A phone mount has three plastic pieces that are screwed on and off a tripod thread by hand, many times over. Each needs a durable thread set into it, and one design must serve all three.
- Thread: 1/4-20 UNC right through, for tripod screws and a fixed stud.
- Datum: the end that enters the plastic, z = 0. The plastic has a 7.92 mm hole up to z 5.2, then at least 9.1 mm of width.
- Overall length no more than 6.2 mm, since two of the three pieces have a neighbour close beyond the other end. The closest stands 7.2 mm from z = 0, and its piece moves 1 mm towards it when screwed down.
- The thread's pull always acts towards z = 0. The worst is 170 N, from 1 N m of tipping on a small tripod plate, over a contact of 6 mm radius.
- Must not turn in the plastic under finger torque.
- Splashes and damp hands.
- 150,000 a year.

Plastic threads would wear with repeated use, so this is free-cutting brass, C360, turned from bar. It is knurled, drilled and tapped in one chucking.

The body is 8.3 mm across the crests of its straight knurl for a 7.92 mm hole, and it is set hot so that the plastic flows into the knurl. That stops it turning only if the knurl bites. An 8 mm body would overlap the hole by just 0.04 mm a side, which the moulding's tolerance can use up, but crests of 8.3 mm bite 0.19 mm a side. The model has the knurl as a plain band over its crests, so the drawing must call for its teeth before it is made. A waist 1 mm wide and 7.5 mm across fills with plastic and keeps the insert from backing out. A 0.3 mm chamfer starts it straight.

The pull always acts towards the entering end, so I put a 9 mm flange, 0.8 mm thick, at the other end. It bears on a ring of about 9.5 mm² outside the knurl's 8.3 mm crests, which makes 170/9.5 = 18 MPa even if the knurl carries nothing.

Its 6 mm of length gives 6/1.27 = 4.7 turns of thread.

The model, in FreeCAD:

```python
"""Insert. Flange up. The waist and a straight knurl, drawn as a plain band over its crests, key it in the plastic."""

import FreeCAD as App
import Part
from FreeCAD import Vector

UNC_D = 6.35
INSERT_D, INSERT_L, INSERT_FLANGE, INSERT_FLANGE_T = 8.3, 6, 9, 0.8  # INSERT_D is over the knurl's crests
INSERT_WAIST, INSERT_WAIST_AT, INSERT_WAIST_W, INSERT_LEAD = 7.5, 2.2, 1, 0.3

r, top = INSERT_D / 2, INSERT_L - INSERT_FLANGE_T
points = [(UNC_D / 2, 0), (r - INSERT_LEAD, 0), (r, INSERT_LEAD), (r, INSERT_WAIST_AT), (INSERT_WAIST / 2, INSERT_WAIST_AT),
          (INSERT_WAIST / 2, INSERT_WAIST_AT + INSERT_WAIST_W), (r, INSERT_WAIST_AT + INSERT_WAIST_W), (r, top),
          (INSERT_FLANGE / 2, top), (INSERT_FLANGE / 2, INSERT_L), (UNC_D / 2, INSERT_L)]
profile = Part.Face(Part.makePolygon([Vector(x, 0, z) for x, z in points + points[:1]]))
body = profile.revolve(Vector(0, 0, 0), Vector(0, 0, 1), 360)

result = body
Part.show(result)
```
